This guard encloses the belt drive behind the top and the bottom cutter of a four-side moulder, two units built as mirror images; a separate lid shuts its front below the spindle's axis, 71 mm ahead of the motor's shoulder. From the spindle's axis, the motor plate that carries the guard stands 75 mm to one side, and the 131 mm motor pulley turns 37 or 15 mm to the other side and about 280 mm below, ±6 mm for tension, on a 54 mm hub that enters from behind. The spindle can be set over 20 mm along its axis: at the rearmost its 62 mm pulley comes within 6 mm of the shoulder's plane, and its 94 mm barrel end reaches 3 mm in through the front. Dust and resin settle everywhere, and the yearly need is 720.

Nothing loads this guard but a knock, so 1.5 mm DC01 sheet is enough. Laser cutting, bending, rolling the collar and welding it on need no dies at 720 a year.

The guard is made as a top and a bottom piece, 360 a year of each. The box is 188 mm wide, and with its side on the motor plate the spindle lies 19 mm off the middle: seen from the front, to the right on the top unit and to the left on the bottom one. Only that side has the holes for two M6 screws. The window in the back, 80 × 84 mm, clears the motor pulley's hub by at least 6 mm on either unit, at any belt tension.

One piece for both hands would need a front opening 140 mm wide, and that isn't safe. Above the axis, where the lid doesn't reach, it would leave a gap 42 mm wide beside the barrel, with the belt about 10 mm behind the lip; and with the spindle fully forward, the barrel's end stands 17 mm short of the lip. So the opening is centred on the spindle, and a half-round collar of 98 mm bore is welded to the lip, reaching 25 mm forward over the barrel. With the spindle fully forward it still laps the barrel's end by 8 mm, with a gap of 2 mm between them. The two pieces aren't mirror images: the window in the back is in the same place on both, since a mirrored one would foul the hub by 2 mm or more. The program draws the top piece; SIDE = -1 gives the bottom one.

I ask the lid's designer for the lower half of that collar: 98 mm bore, 1.5 mm wall, welded into the lid's 102 mm hole and ending level with the guard's half in front. Without it, fingers could still reach the pulley from below with the spindle fully forward.

The depth of 70 mm leaves 3.5 mm between the back wall and the spindle's pulley at its rearmost setting. In front, only a lip above the axis is bent down; the rest stays open for the belt and is left to the lid. Gaps of 4 mm at the corners let the walls fold without tearing.

The part in build123d (millimetres):

```python
"""Belt guard. x runs from the guard's middle, 19 mm to one side of the spindle's axis; z runs up from that axis; y runs to the rear, with the motor's shoulder at 541."""

from build123d import *

ADD, CUT = Mode.ADD, Mode.SUBTRACT
UP = (0, 0, 1)
RIGHT = (1, 0, 0)
AFT = (0, 1, 0)
CLEARANCE = {3: 3.4, 4: 4.5, 5: 5.5, 6: 6.6, 8: 9, 10: 11, 12: 13.5, 16: 17.5}


def about(middle, size):
    return middle - size / 2, middle + size / 2


def aimed(point, way, x_dir=None):
    """The place whose z axis points along way."""
    return Plane(origin=point, x_dir=x_dir or (AFT if abs(Vector(way).X) > 0.99 else Vector(RIGHT) - Vector(way) * Vector(way).X), z_dir=way).location


WAY_W = 150
BARREL_D = 95
BELT_CENTRES = 280
LEVEL_MOTOR_Y = 541
GUARD_W, GUARD_Z, GUARD_DEPTH, GUARD_T = 188, (-365, 56), 70, 1.5
GUARD_FRONT_Y, BEND_RELIEF = LEVEL_MOTOR_Y - 1 - GUARD_DEPTH, 4
COLLAR_BORE, COLLAR_L = BARREL_D + 3, 25  # it laps the barrel's end at any axial setting
SIDE = 1  # where the motor plate stands: 1 for the top unit's guard, -1 for the bottom one's
SPINDLE_X = SIDE * (GUARD_W - WAY_W) / 2


def across(axis, at):
    """The sketch plane square to an axis: y and z across X, x and z across Y, x and y across Z."""
    return {"X": Plane.YZ.offset(at), "Y": Plane.XZ.offset(-at), "Z": Plane.XY.offset(at)}[axis]


def pushed(sketch, axis, span, mode):
    extrude(sketch, span[1] - span[0], dir={"X": RIGHT, "Y": AFT, "Z": UP}[axis], mode=mode)


def outline(points, plane):
    """A closed sketch through (u, v), or (u, v, radius) at a rounded corner."""
    with BuildSketch(plane) as sketch:
        Polygon(*[p[:2] for p in points], align=None)
        for u, v, radius in (p for p in points if len(p) > 2):
            fillet(sketch.vertices().sort_by_distance((u, v, 0))[0], radius)
    return sketch.sketch


def rectangle(us, vs, radius=0):
    return [(u, v, radius) if radius else (u, v) for u, v in ((us[0], vs[0]), (us[1], vs[0]), (us[1], vs[1]), (us[0], vs[1]))]


def prism(points, axis, span, mode=ADD):
    pushed(outline(points, across(axis, span[0])), axis, span, mode)


def folded(points, t, axis, span, radius=None):
    """Sheet of thickness t that lies to the left of a line of points, bent at each of them to an inside radius."""
    radius, line = radius or t, [Vector(p[:2]) for p in points]
    ways = [(b - a).normalized() for a, b in zip(line, line[1:])]
    near, far = [], []
    for p, a, b in zip(line, [ways[0], *ways], [*ways, ways[-1]]):
        q, turn = p + Vector(-(a + b).Y, (a + b).X) * (t / (1 + a.dot(b))), a.cross(b).Z
        near.append((p.X, p.Y, radius + t * (turn > 0)) if abs(turn) > 1e-6 else (p.X, p.Y))
        far.append((q.X, q.Y, radius + t * (turn < 0)) if abs(turn) > 1e-6 else (q.X, q.Y))
    prism(near + far[::-1], axis, span)


def drill(d, places, way, span):
    with Locations(*[aimed(Vector(p) + Vector(way) * (sum(span) / 2), way) for p in places]):
        Cylinder(d / 2, abs(span[1] - span[0]), mode=CUT)


(x0, x1), (z0, z1), front, back = about(0, GUARD_W), GUARD_Z, GUARD_FRONT_Y, GUARD_FRONT_Y + GUARD_DEPTH
with BuildPart() as guard:
    folded([(x1, front), (x1, back), (x0, back), (x0, front)], GUARD_T, "Z", (z0 + BEND_RELIEF, z1 - BEND_RELIEF))
    folded([(front, z0), (back, z0), (back, z1), (front, z1), (front, 0)], GUARD_T, "X", (x0 + BEND_RELIEF, x1 - BEND_RELIEF))
    prism(rectangle((-51, 29), about(-BELT_CENTRES, 84), 28), "Y", (back - GUARD_T, back), CUT)
    with Locations(aimed((SPINDLE_X, front - COLLAR_L / 2, 0), AFT)):
        Cylinder(COLLAR_BORE / 2 + GUARD_T, COLLAR_L)  # the collar, welded to the lip
    prism(rectangle(about(SPINDLE_X, COLLAR_BORE + 10), (-COLLAR_BORE, 0)), "Y", (front - COLLAR_L, front), CUT)  # its lower half is the lid's
    drill(COLLAR_BORE, [(SPINDLE_X, front, 0)], AFT, (-COLLAR_L, GUARD_T))
    drill(CLEARANCE[6], [(SIDE * GUARD_W / 2, LEVEL_MOTOR_Y - 60, z) for z in (-350, -170)], (SIDE, 0, 0), (-GUARD_T, 0))  # for the screws into the motor plate

result = guard.part
```
